The fixed core of a drone's outrunner motor: it holds the stator outside and the rotor's bearings inside. Heights are from the face of the motor mount, upward.

- Mount: a recess 26 mm across and 1.6 mm deep, and four 4.5 mm holes on a 34 mm circle for M4 screws from below.
- Stator: bore 28 mm, 15 mm high, bonded, its underside at 6.5 mm.
- Two bearings, 22 mm outside and 6 mm wide, bonded, from -1.5 to 4.5 mm and from 19 to 25 mm. A loose spacer lies between them.
- The rotor's nose, 13 mm across, comes down to the upper bearing. The rotor's hub turns at 27 mm.
- Three 3 mm motor leads pass down 24 mm from the axis.
- Thrust of 105 N pulls the upper bearing upward; the stator's reaction is 3.5 N m.
- 4,300 rpm, in spray and dust. We need 1,200 a year.

Both bearings have to share one axis with the mount's recess, so I turn the spigot and the bearing bore in one chucking, from 6061 bar, and anodise the piece.

One straight bore of 22.02 mm takes both bearings and the spacer from below. It ends at a lip with a 19 mm opening. The lip stops the upper bearing at 25 mm and clears the rotor's nose by 3 mm all round. Thrust shears it over π × 22 × 1 = 69 mm², only 1.5 MPa.

The tower is 27.95 mm across for the stator's bond, which leaves a wall of 3 mm round the bearings. It ends at 26 mm, 1 mm under the turning hub.

The flange is 42 mm across: wide enough for the four M4 threads, and inside the leads. Its 6.5 mm of height seats the stator and gives the screws their thread. These holes are drilled and tapped in a jig.

The model, in CadQuery:

```python
"""Motor base. The face of the motor mount is at z = 16, so each z here is 16 mm more than the height in the brief."""

import cadquery as cq

EDGE = 0.5
POD_TOP = 16
MOTOR_PCD = 34
MOTOR_SEAT_D = 26
BASE_D, BASE_FOOT, BASE_TOP, TOWER_D, TOWER_TOP, TOWER_LIP_D = 42, 14.5, 22.5, 28, 42, 19
BEARING_W = 6
UPPER_BEARING_Z = 35
BEARING_SEAT_D = 22.02


def lathed(profile):
    """A piece turned about z from its half section, as (diameter, z)."""
    return (
        cq.Workplane("XZ")
        .polyline([(d / 2, z) for d, z in profile])
        .close()
        .revolve(360, (0, 0, 0), (0, 1, 0))
    )


BASE_PROFILE = [(TOWER_D - 0.05 - 2 * EDGE, TOWER_TOP), (TOWER_D - 0.05, TOWER_TOP - EDGE), (TOWER_D - 0.05, BASE_TOP), (BASE_D, BASE_TOP), (BASE_D, POD_TOP),
                (MOTOR_SEAT_D - 0.05, POD_TOP), (MOTOR_SEAT_D - 0.05, BASE_FOOT + EDGE), (MOTOR_SEAT_D - 0.05 - 2 * EDGE, BASE_FOOT)]
BASE_BORE = [(BEARING_SEAT_D + 0.6, BASE_FOOT), (BEARING_SEAT_D, BASE_FOOT + 0.3), (BEARING_SEAT_D, UPPER_BEARING_Z + BEARING_W), (TOWER_LIP_D, UPPER_BEARING_Z + BEARING_W), (TOWER_LIP_D, TOWER_TOP)]

blank = lathed(BASE_PROFILE + BASE_BORE)
motor_holes = (
    cq.Workplane("XY", origin=(0, 0, POD_TOP - 1))
    .polarArray(MOTOR_PCD / 2, 45, 360, 4)
    .circle(2)
    .extrude(BASE_TOP - POD_TOP + 2)
)

result = blank.cut(motor_holes)
```
